A small lithium pouch cell hangs under the circuit board of a toy quadcopter, and this part holds it there. Measure down from the board's underside, at the board's centre. The housing floor is at 8.8 mm. The cell is 6.5 mm thick and wears a 0.2 mm protective film on its upper face, which is what you fix to. The cell may thicken by 0.5 mm as it ages and must not be squeezed hard. Around you the board's parts hang down as far as 1.4 mm; an area 9 × 8 mm about the centre is kept free of them. Cell and protection board weigh 2.7 g. In a drop allow 200 times that, 5.3 N. Fitting is by hand, with no curing time. We build 100,000 aircraft a year, one of these in each.

Cell and film take 6.7 of the 8.8 mm, so 2.1 mm is left. I make the pad 2 mm thick, which keeps the cell 0.1 mm off the floor and its film 0.6 mm below the deepest part on the board. That covers 0.5 mm of swelling.

The material has to give as the cell grows and stick at once on both faces. Double-sided adhesive foam does both. Liquid glue would need curing, and a hard spacer would press on the pouch.

At 8 × 7 mm it fills most of the free area and leaves 0.5 mm all round for placing by hand. The drop load comes to 5.3 N / 56 mm² = 0.09 MPa on the adhesive, which a drop test must confirm.

It is a plain rectangle cut from strip on a steel-rule die, with 1 mm corners, since square ones lift first.

The part in build123d (millimetres):

```python
"""Cell pad. z = 0 is its lower face, on the cell's film; the board's underside is at z = 2."""

from build123d import *

pad_l, pad_w, pad_t, pad_corner = 8, 7, 2, 1

with BuildPart() as pad:
    with BuildSketch():
        RectangleRounded(pad_l, pad_w, pad_corner)
    extrude(amount=pad_t)

result = pad.part
```
